An anaerobic chamber lets off surplus gas through a dip tube under water, and the water's depth sets its pressure at 0.5 kPa. Your part keeps that depth constant.

The tank is a clear upright tube, 44 mm inside and 380 mm high, open to the room at its top. The dip tube, 10 mm outside, hangs on the axis and ends 10 mm above the tank's acrylic floor. Water must stand 51 mm above that end.

Up to 150 ml of condensate a day runs in under the surface. The surplus has to leave by a 7 mm hole in the floor, 12.5 mm to the side of the axis and 5 mm behind it. A hose leads from there down to a bottle below the bench. Bubbling stirs the surface and raises froth; neither may drive water into the drain, and the hose must not siphon the tank empty. 100 a year.

Water 51 mm above the dip tube's end gives 1,000 x 9.81 x 0.051 = 0.50 kPa, so the overflow edge belongs 61 mm above the floor. An open pipe ending there would swallow splashes. This one takes its water from below and spills it inside.

It is a 12 x 20 mm acrylic bar, sawn to 170 mm and drilled. Two 7 mm bores rise side by side from the foot. A 2 mm hole, 4 mm above the floor and so below the bubbles, feeds the front one. The rear one stands over the drain. The foot is cemented to the floor all round both bores, or the tank would leak empty beneath it.

A 9 mm bore from the top joins them, and its drill point cuts the 3 mm web between them down to about 61 mm. That is the weir. The same bore lets in air, so the drain can't siphon, and it opens 109 mm above the water, away from the froth.

The bar clears the dip tube by 1.5 mm and the tank's wall by 1 mm.

The model, in CadQuery:

```python
"""Standpipe. Sets the level: still water from under the bubbles rises in one bore and spills into the other, vented above the froth.

The origin is the middle of the foot, on the tank's floor and 12.5 mm to the side of the tank's axis; y points to the rear.
"""

import cadquery as cq

SIDES = -1, 1
DIP_BORE = 7
DIP_CLEAR = 10
WATER = 51
DRAIN_Y = 5
STANDPIPE, WEIR, WEIR_VENT, INTAKE_D, INTAKE_Z = (12, 20, 170), DIP_CLEAR + WATER, 9, 2, 4
UP = cq.Vector(0, 0, 1)
DOWN = cq.Vector(0, 0, -1)
AFT = cq.Vector(0, 1, 0)


def drill(body, mouth, way, d, depth):
    """Blind hole from the mouth along the way, with a drill point beyond its depth."""
    mouth = cq.Vector(*mouth)
    bore = cq.Solid.makeCylinder(d / 2, depth, mouth, way)
    point = cq.Solid.makeCone(d / 2, 0, 0.3 * d, mouth + way * depth, way)
    return body.cut(bore).cut(point)


def standpipe_bores():
    """Mouth, drilling direction, diameter and depth of riser, drain, intake and vent. The vent's drill point forms the weir."""
    return [*[((0, s * DRAIN_Y, 0), UP, DIP_BORE, WEIR + 4) for s in SIDES],
            ((0, -STANDPIPE[1] / 2, INTAKE_Z), AFT, INTAKE_D, DRAIN_Y),
            ((0, 0, STANDPIPE[2]), DOWN, WEIR_VENT, STANDPIPE[2] - WEIR - 2)]


pipe = cq.Workplane("XY").box(*STANDPIPE, centered=(True, True, False))
for mouth, way, d, depth in standpipe_bores():
    pipe = drill(pipe, mouth, way, d, depth)

result = pipe
```
